- Keeps fingers out of a plate shear's clamps while the operator watches the cutting line.
- Datum: the lower cutting edge, level with the plate's underside. Distances run forward and up.
- Plate up to 16 mm thick slides in underneath, over a floor 1 mm below the datum. ISO 13857 allows a slot 20 mm high if it begins at least 120 mm before the clamps' pads, whose fronts are at 125 mm.
- Four posts carry the screen on their rear faces, 175 mm forward. Screws with shoulders 10 mm thick and 5 mm long stand 32 and 1374 mm each side of the middle, 140 mm up.
- The clamps take the space up to 130 mm forward. The bar above them has its underside 220 mm up.
- Side housings: 2820 mm apart inside, 2940 outside, open below 90 mm. A steel sheet closes each opening from outside, flush against the housing; no hand may get in round the screen's ends.
- Pushed plates may knock it. Indoors, scale dust. 60 a year.

See-through and able to take knocks: that points to polycarbonate. I use one 5 mm sheet, cut flat and bent hot.

The upright part lies against the posts. At the bottom it turns forward into a foot that roofs the slot, 19 mm above the floor. The foot runs out to 250 mm, so the slot begins 125 mm before the pads. Its front edge turns up at 30° and widens the mouth to about 32 mm, which guides a plate in. A 16 mm plate has 2 mm of air above it, so bowed plates will touch.

The slot must stay within 20 mm when a hand lifts the foot, too. Between the posts the sheet spans 1342 mm and twists easily: by itself it would let 50 N at the foot's front open the slot by some 10 mm, and for 30 mm ISO 13857 asks a distance of 850 mm. So I ask the posts' designer for a 25 x 25 x 2 mm steel tube along the top of the foot, as long as the foot and held by an arm from each post. It lies 223 to 248 mm forward, with its underside 23 mm up, where the foot's top is. It gives 0.7 mm under that load, and the slot opens to 19.7 mm; that is why the foot stands 1 mm lower than the 20 mm allowed. The shear mustn't run without this tube.

The lower part is 2930 mm long and reaches into both housings' openings. Above them the ends are cut back to 2810 mm to pass between the housings. The gap under the clamp bar is 5 mm.

Holes of 11 mm leave 0.5 mm round the shoulders. At the outer screws that would cover only some 7 K of growth against steel. A workshop can swing by 20 K, which moves the sheet some 1.5 mm there, so the outer holes are level slots, 11 mm high and 15 mm long. They leave 2.5 mm each way. The sheet may also come 0.25 mm thicker than 5 mm shoulders are long, and be pinched. So I ask the posts' designer for screws with shoulders 6 mm long, which leave it free.

The part in OpenSCAD (millimetres):

```openscad
// Finger screen. Its foot roofs the feed slot and ends in a lead-in for the plate; its ends reach into the throats, the housings' openings.
// The origin lies 780 under the middle of the lower cutting edge; x runs to the right, y to the rear and z up.

$fn = 96;
eps = 0.01;

SIDES = [-1, 1];  // left, right
WORK_Z = 780;  // top of the lower blade
INSIDE = 1410;  // from the middle to a housing's inner face
HOUSING_T = 60;
OUTSIDE = INSIDE + HOUSING_T;
THROAT_Z = 870;
BAR_Y = [-175, -35];  // hold-down bar
BAR_Z = [1000, 1070];
POST_X = [32, 1374];
SCREEN_T = 5;
SCREEN_FRONT = -250;
SCREEN_LIP = [25, 30];  // length, angle
SCREEN_PLAY = 5;
SCREEN_SCREW_Z = 920;
HOLE_D = 11;
SLOT_L = 15;  // the outer holes are level slots, so that the sheet can grow with heat
FEED_SLOT = 19;  // 20 is allowed; the steel tube that holds the foot down gives 0.7
SILL_Z = WORK_Z - 1;

roof = SILL_Z + FEED_SLOT + SCREEN_T;
top = BAR_Z[0] - SCREEN_PLAY;
bend_r = SCREEN_T;  // inside radius of the bends

function polar(radius, angle) = radius * [cos(angle), sin(angle)];

function arc(centre, radius, start, end) =
    let (steps = ceil($fn * abs(end - start) / 360))
    [for (i = [0 : steps]) centre + polar(radius, start + (end - start) * i / steps)];

// The section of the bent sheet, with y to the right and z up.
module section() {
    lip = SCREEN_LIP[1];
    heel = [BAR_Y[0] - bend_r, roof + bend_r];
    toe = [SCREEN_FRONT + bend_r * tan(lip / 2), roof + bend_r];
    tip = [SCREEN_FRONT, roof] + polar(SCREEN_LIP[0], 180 - lip);

    polygon(concat(
        [[BAR_Y[0], top]],
        arc(heel, bend_r, 0, -90),
        arc(toe, bend_r, -90, -90 - lip),
        [tip, tip + polar(SCREEN_T, -90 - lip)],
        arc(toe, bend_r + SCREEN_T, -90 - lip, -90),
        arc(heel, bend_r + SCREEN_T, -90, 0),
        [[BAR_Y[0] + SCREEN_T, top]]
    ));
}

// Cuts the right end back above the throat, where the housing stands.
module throat_notch() {
    translate([INSIDE - SCREEN_PLAY, BAR_Y[0] - eps, THROAT_Z - SCREEN_PLAY])
        cube([HOUSING_T + SCREEN_PLAY, BAR_Y[1] - BAR_Y[0] + eps, top - THROAT_Z + SCREEN_PLAY + eps]);
}

module screen() {
    difference() {
        rotate([90, 0, 90])
            linear_extrude(2 * (OUTSIDE - SCREEN_PLAY), center = true)
                section();

        throat_notch();
        mirror([1, 0, 0]) throat_notch();

        for (side = SIDES, x = POST_X)
            translate([side * x, BAR_Y[0] - eps, SCREEN_SCREW_Z])
                rotate([-90, 0, 0])
                    hull()
                        for (end = SIDES)
                            translate([x == POST_X[1] ? end * (SLOT_L - HOLE_D) / 2 : 0, 0, 0])
                                cylinder(d = HOLE_D, h = SCREEN_T + 2 * eps);
    }
}

screen();
```
